Two of these, bolted face to face round a swivel, make the carriage of a hay carrier that runs on a barn track. Measure x along the track and y out from the swivel's axis, and z down from the tops of the wheel flanges.

- Axles: x ±142, z 47.5. Shanks of 12.9 mm grip y 37 to 56. The 95 mm wheel flanges reach out to y 36.
- Swivel rim: 145 mm across, z 139.5 to 146.5, turning freely; its neck below is 132 mm.
- Latch dogs stop against a 134 mm bore, down to z 154.
- Bolts: M10 x 70 at x ±90, z 142, with 10.5 mm of washer and nut.
- Lock: an 80 mm brim rests at z 130. Its arm, 16 mm wide with its back at y 28, slides 11 mm down and takes 2.26 kN along x at z 111.
- Track stop: 32 mm wide, wandering 2.5 mm sideways.

Travelling, each frame carries 2.15 kN; latching puts up to 2.1 kN on one axle. We need 10,000 a year.

The frame takes shocks and has a complicated shape, so it is sand-cast in ductile iron, with a core behind the collar. Only the joint, bore, groove, lock guide, seats and holes are machined. It is symmetrical end to end, so one pattern serves both sides.

The half collar has a groove 146 mm across and 8 mm high, which gives the rim 0.5 mm of play above and below. Each ear is 29 mm deep: two ears, washer and nut take 68.5 mm of the 70 mm bolt.

The 8 mm web starts at y 40, 4 mm outside the wheel flanges. Ribbed legs and braces carry the load from the collar to 30 mm axle bosses.

A bracket guides the lock's arm from z 117 to 130, so the force at z 111 acts only 6 mm beyond it. The bracket's inner face is at y 19.5, which clears the stop by 1 mm at its worst wander. The guide is 16.6 mm wide, leaving 0.3 mm each side of the arm.

The part in FreeCAD (millimetres):

```python
"""Side frame, drawn upside down: the brief's z points up, and its y towards -Y."""

import FreeCAD as App
import Part
from FreeCAD import Vector
from math import copysign, cos, radians, sin, tan

DRAFT, STOCK, EDGE_R = 2, 2, 2  # foundry draft in degrees; metal left on faces that are machined; cast edges
FLANGE_D = 95
AXLE_HOLE = 13
BOLT_HOLE = 10.5
BOLT_SEAT = 29  # from the middle plane to the faces under head and washer
NECK_D = 132
COLLAR_D, COLLAR_Z, COLLAR_TOP, COLLAR_BORE = 160, 128, 154, NECK_D + 2
RIM_D = 145
RIM_Z = 139.5
RIM_T = 7
RIM_PLAY = 0.5
GROOVE_D = RIM_D + 1
AXLE_X, AXLE_Z, BOSS_D, BOSS_IN, BOSS_OUT = 142, FLANGE_D / 2, 30, 37, 56
EAR_X, EAR_Z, EAR_D, EAR_NECK = 90, 142, 24, 19
WEB_Y, WEB_T, RIB_W = 40, 8, 7
LEG_X, LEG_Z, LEG_R, LEG_RIB_R, LEG_RIB_H = 143, 134, 67, 75, 9  # the leg's edge and rib are arcs about one centre
WEB = [(0, 22.5, 0), (38, 22.5, 3), (45, 32, 3), (151, 41, 3), (154, LEG_Z - LEG_R, 9), (LEG_X - LEG_R, LEG_Z - LEG_R, LEG_R), (LEG_X - LEG_R, 152, 9),
       (58, 152, 3), (59, 127, 10), (65, 106, 20), (75, 89, 2), (69, 87, 2), (62, 94, 3), (51.5, 90, 3), (51.5, 71.5, 5), (0, 71.5, 0)]
WEB_WINDOW = [(61.5, 45.5, 2), (113, 51, 1.5), (68, 71, 5), (61.5, 69, 2)]
BAR_SLOT_L, BAR_SLOT_W, BAR_SLOT_Z = 103, 9.5, 49
BRACE = [(76, 59, 45, 13, 0), (87, 60, 45.5, 20, 2), (100, 51.5, 50, 18.5, 14), (114, 45, 57.5, 17.5, 28), (133, 41, 64, 22, 33)]  # z, x, depth, width, twist
BRACE_T = 7
GUIDE_Z, GUIDE_IN, SEAT_Z, SEAT_Y, BRACKET_W, BRACKET_ROOT = 117, 19.5, 130, 45, 30, 52  # a bracket guides the lock's arm close to its load
BRACKET = [(-GUIDE_IN, GUIDE_Z, 2), (-33, GUIDE_Z, 8), (-70, 130, 0), (-70, 136, 0), (-60, 136, 8), (-SEAT_Y, SEAT_Z + STOCK, 8), (-GUIDE_IN, SEAT_Z + STOCK, 2)]  # y, z, radius
LOCK_W = 16
LOCK_OUT = 28
GUIDE_W, GUIDE_Y = LOCK_W + 0.6, LOCK_OUT + 0.15


def outline(placement, corners, mirrored=False, inset=0):
    """A wire through corners (x, y, radius); a mirrored one starts and ends on its middle line.

    The inset moves a counterclockwise wire with rounded corners inwards."""
    if mirrored:
        corners = corners[1:-1] + [(-x, y, r) for x, y, r in corners[-2:0:-1]]
    points = [Vector(x, y, 0) for x, y, r in corners]
    up = Vector(0, 0, 1)
    arcs = []
    for k, (x, y, r) in enumerate(corners):
        before = (points[k] - points[k - 1]).normalize()
        after = (points[(k + 1) % len(points)] - points[k]).normalize()
        n1, n2 = up.cross(before), up.cross(after)
        turn = copysign(r, before.cross(after).z)
        centre = points[k] + (n1 + n2) * (turn / (1 + n1.dot(n2)))
        arcs.append([placement.multVec(centre + n * (inset - turn)) for n in (n1, (n1 + n2).normalize(), n2)])
    edges = []
    last = arcs[-1][2]
    for (start, middle, end), (x, y, r) in zip(arcs, corners):
        edges.append(Part.LineSegment(last, start).toShape())
        if r:
            edges.append(Part.Arc(start, middle, end).toShape())
        last = end
    return Part.Wire(edges)


def upright(depth):
    """The placement parallel to the middle plane, at a depth towards the front."""
    return App.Placement(Vector(0, -depth, 0), App.Rotation(Vector(1, 0, 0), 90))


def round_front(shape, radius):
    """Round all edges of the foremost face."""
    front = min(shape.Faces, key=lambda f: f.CenterOfMass.y)
    return shape.makeFillet(radius, front.Edges)


def pad(corners, depth, height, mirrored=False, angle=DRAFT):
    """A cast pad with drafted sides; a negative angle gives the core of a window."""
    inset = height * tan(radians(angle))
    foot = outline(upright(depth), corners, mirrored)
    top = outline(upright(depth + height), corners, mirrored, inset)
    return Part.makeLoft([foot, top], True, True)


def slot(length, width, depth):
    """The upright outline of the bar's slot at a depth."""
    x, r = (length - width) / 2, width / 2
    y, z = -depth, BAR_SLOT_Z
    a, b = Vector(-x, y, z - r), Vector(x, y, z - r)
    c, d = Vector(x, y, z + r), Vector(-x, y, z + r)
    return Part.Wire([
        Part.LineSegment(a, b).toShape(),
        Part.Arc(b, Vector(x + r, y, z), c).toShape(),
        Part.LineSegment(c, d).toShape(),
        Part.Arc(d, Vector(-x - r, y, z), a).toShape(),
    ])


def boss(x, z, d, depth, height, edge=0):
    """A round pad with a rounded top edge, to the front, or with a negative height to the back."""
    h = abs(height)
    base = Vector(x, -depth, z)
    raised = Part.makeCone(d / 2, d / 2 - h * tan(radians(DRAFT)), h, base, Vector(0, -height, 0))
    raised.rotate(base, Vector(0, 1, 0), 135)  # hides the seam under the rib or the ear's neck
    return round_front(raised, edge) if edge else raised


def rib(stations, foot):
    """A round-topped rib through stations (x, depth, z, height); its foot flares into the web."""
    half = RIB_W / 2
    flank = [(0, half + foot, 0), (2, half - 0.5, 2.5)]
    sections = []
    for k, (x, depth, z, height) in enumerate(stations):
        before, after = stations[max(k - 1, 0)], stations[min(k + 1, len(stations) - 1)]
        out = Vector(0, -1, 0)
        normal = Vector(after[0] - before[0], 0, after[2] - before[2]).normalize()
        placement = App.Placement(Vector(x, -depth, z), App.Rotation(out, normal.cross(out), normal))
        corners = [(h, -w, r) for h, w, r in flank] + [(height, -2.3, EDGE_R), (height, 2.3, EDGE_R)] + flank[::-1]
        sections.append(outline(placement, corners))
    return Part.makeLoft(sections, True, False, False, 8)


def drills(x, z, d, start, end):
    """Round tools at both ends of the frame, from one depth to another."""
    return [Part.makeCylinder(d / 2, end - start, Vector(side, -start, z), Vector(0, -1, 0)) for side in (-x, x)]


face = WEB_Y + WEB_T - 0.5
bore, outside = COLLAR_BORE / 2, COLLAR_D / 2
leg = [(LEG_X - LEG_RIB_R * cos(radians(a)), face, LEG_Z - LEG_RIB_R * sin(radians(a)), LEG_RIB_H) for a in range(0, 75, 14)]

window = pad(WEB_WINDOW, WEB_Y, WEB_T, angle=-DRAFT)
widening = 2 * WEB_T * tan(radians(DRAFT))
bar_slot = Part.makeLoft([
    slot(BAR_SLOT_L, BAR_SLOT_W, WEB_Y),
    slot(BAR_SLOT_L + widening, BAR_SLOT_W + widening, WEB_Y + WEB_T),
], True, True)
web = pad(WEB, WEB_Y, WEB_T, mirrored=True)
for tool in (window, window.mirror(Vector(0, 0, 0), Vector(1, 0, 0)), bar_slot):
    web = web.cut(tool)
web = round_front(web, EDGE_R)

# one end's brace, leg rib, axle boss and ear
brace = []
for z, x, depth, width, twist in BRACE:
    w, t = width / 2, BRACE_T / 2
    section = [(-w, -t, 2.5), (w, -t, 2.5), (w, t, 2.5), (-w, t, 2.5)]
    brace.append(outline(App.Placement(Vector(x, -depth, z), App.Rotation(Vector(0, 0, 1), twist)), section))
ear_neck = [(EAR_X - EAR_D, EAR_Z - EAR_NECK / 2, 4), (EAR_X, EAR_Z - EAR_NECK / 2, 4),
            (EAR_X, EAR_Z + EAR_NECK / 2, 4), (EAR_X - EAR_D, EAR_Z + EAR_NECK / 2, 4)]
end = Part.makeLoft(brace, True, False, False, 8)
for part in (
    rib([(60, face, COLLAR_TOP - 6, 5), *leg, (AXLE_X - 2, face, AXLE_Z + 8, 6.5)], foot=2),
    boss(AXLE_X, AXLE_Z, BOSS_D, WEB_Y, BOSS_OUT - WEB_Y + STOCK, 6),
    boss(AXLE_X, AXLE_Z, BOSS_D, WEB_Y, BOSS_IN - WEB_Y - STOCK),
    boss(EAR_X, EAR_Z, EAR_D, -STOCK, BOLT_SEAT + 2 * STOCK, EDGE_R),
    round_front(pad(ear_neck, -STOCK, BOLT_SEAT), EDGE_R),
):
    end = end.fuse(part)

bracket_plan = [(0, -GUIDE_IN + 1, 0), (BRACKET_W / 2, -GUIDE_IN + 1, 3), (BRACKET_ROOT / 2, 1 - bore, 0), (BRACKET_ROOT / 3, -2 - bore, 0), (0, -2 - bore, 0)]
sideways = App.Placement(Vector(-BRACKET_ROOT, 0, 0), App.Rotation(Vector(0, 1, 0), Vector(0, 0, 1), Vector(1, 0, 0)))
bracket = Part.Face(outline(sideways, BRACKET)).extrude(Vector(2 * BRACKET_ROOT, 0, 0))
bracket = bracket.common(Part.Face(outline(App.Placement(), bracket_plan, mirrored=True)).extrude(Vector(0, 0, RIM_Z)))

# joint face, collar bore and swivel groove
joint = Part.makeBox(3 * EAR_X, COLLAR_D, 2 * EAR_D, Vector(-1.5 * EAR_X, 0, EAR_Z - EAR_D))
groove = Part.makeCylinder(GROOVE_D / 2, RIM_T + 2 * RIM_PLAY, Vector(0, 0, RIM_Z - RIM_PLAY))
collar_bore = Part.makeCylinder(bore, COLLAR_TOP - COLLAR_Z, Vector(0, 0, RIM_Z))
# the lock's guide, and the seat of the raised lock
guide_h = 3 * (SEAT_Z - GUIDE_Z)
guide = Part.makeBox(GUIDE_W, 2 * GUIDE_Y, guide_h, Vector(-GUIDE_W / 2, -GUIDE_Y, SEAT_Z - guide_h / 2))
seat = Part.makeBox(BRACKET_ROOT, 2 * SEAT_Y, 2 * STOCK, Vector(-BRACKET_ROOT / 2, -SEAT_Y, SEAT_Z))
# seats and holes for axles and bolts
axle_holes = drills(AXLE_X, AXLE_Z, AXLE_HOLE, -BOSS_OUT, BOSS_OUT)
axle_seats_out = drills(AXLE_X, AXLE_Z, BOSS_D + 2, BOSS_OUT, BOSS_OUT + 2 * STOCK)
axle_seats_in = drills(AXLE_X, AXLE_Z, BOSS_D + 2, BOSS_IN - 2 * STOCK, BOSS_IN)
bolt_holes = drills(EAR_X, EAR_Z, BOLT_HOLE, -BOLT_SEAT, BOLT_SEAT)
bolt_seats = drills(EAR_X, EAR_Z, EAR_D + 1, BOLT_SEAT, BOLT_SEAT + 2 * STOCK)

collar = [(bore - STOCK, COLLAR_Z - 0.5, 1), (outside, COLLAR_Z + 0.5, 2.5), (outside, COLLAR_TOP - 1, 5), (bore - STOCK, COLLAR_TOP, 1)]
frame = Part.Face(outline(upright(0), collar)).revolve(Vector(0, 0, 0), Vector(0, 0, 1), 360)
for part in (web, bracket, end, end.mirror(Vector(0, 0, 0), Vector(1, 0, 0))):
    frame = frame.fuse(part)
for tool in (joint, groove, collar_bore, guide, seat, *axle_holes, *axle_seats_out, *axle_seats_in, *bolt_holes, *bolt_seats):
    frame = frame.cut(tool)

result = frame
Part.show(result)
```
